In a 5 kV contactor, two moulded partitions between the poles end short of the live parts behind them. A shield must carry each on. Sizes are in mm, y from the contactor's front and z from the floor.

- The partition's rear edge is at y 458 and its rim at z 333. The cell's floor is at z 72, with a 4 mm fillet. The shield lies toward the middle pole.
- Above, another phase barrier begins at z 345, from y 412 to 500, about 4 mm to one side. The two must overlap.
- Live risers, 50.8 wide and 127 apart, hang at y 440 to 446 down to z 290.
- From each outer riser a live strap runs forward at z 386 to 391, past the shield's front edge; its rear end stands up before the riser to z 420. Sideways, its near edge is 65 mm from the middle riser and 28 mm from the shield.
- Finger clusters lie from y 463 to 547; their bolts end at z 186.
- An insulating crossbar sweeps back to y 391 between z 340 and 375.
- 60 kV impulse; no metal may cross between phases.
- 800 a year.

Neighbouring risers are only 127 − 50.8 = 76 mm apart, and air can pass round the partition just behind them. A flat board of glass-polyester laminate, 3.2 mm thick, closes that way. It is routed from sheet, which needs no mould for 800 a year, and has no holes: it is bonded on, so no screw crosses from phase to phase.

Its outline follows what it separates:

- Beside the risers it runs back to y 480. The way round that edge is about 102 mm.
- Lower down it reaches y 530, up to z 190, which covers the clusters' bolts.
- Its top, at z 445, overlaps the upper barrier by up to 100 mm.
- The front edge laps the partition by about 18 mm, enough for the bond.
- Near the rim that edge lies at y 405, and from z 357 it slopes forward to y 390 at z 378. The moving crossbar passes it with 6 mm to spare.
- The foot ends at z 80, clear of the floor's fillet.

The straps set the height of that slope and of the top. If the slope began only at z 370, the way from the middle riser round it to a strap would be 48.5 + 3.2 + 32.3 = 84 mm, and over a top at z 430 it would be 85 mm; 60 kV impulse calls for 90 mm. With the lower slope and the higher top, both ways are about 91 mm. The slope can't come much lower or further forward: the crossbar's upper rear corner swings from y 384 at z 375 to y 391 at z 361, close before it.

The part in CadQuery (millimetres):

```python
"""Phase shield. Bonded to a partition, it laps the upper barrier and reaches back between the finger clusters.

The solid's z counts from the partition's rim, 333 above the floor; its y is the contactor's, and x = 0 is the middle of its thickness.
"""

import cadquery as cq

BOARD = 3.2  # glass-polyester barrier sheet
SEAT_Z = 75
CELL_TOP = 258
# Top and front slope keep the ways through air to the straps at 90 or more
PHASE_SHIELD = [(440, 80), (530, 80), (530, 190), (480, 240), (480, 380), (430, 445), (390, 445), (390, 378), (405, 357), (405, 320), (440, 290)]
PHASE_SHIELD_R = 4

board = (
    cq.Workplane("YZ")
    .workplane(offset=-BOARD / 2)
    .polyline([(y, z - SEAT_Z - CELL_TOP) for y, z in PHASE_SHIELD])
    .close()
    .extrude(BOARD)
    .edges("|X")
    .fillet(PHASE_SHIELD_R)
)

result = board
```
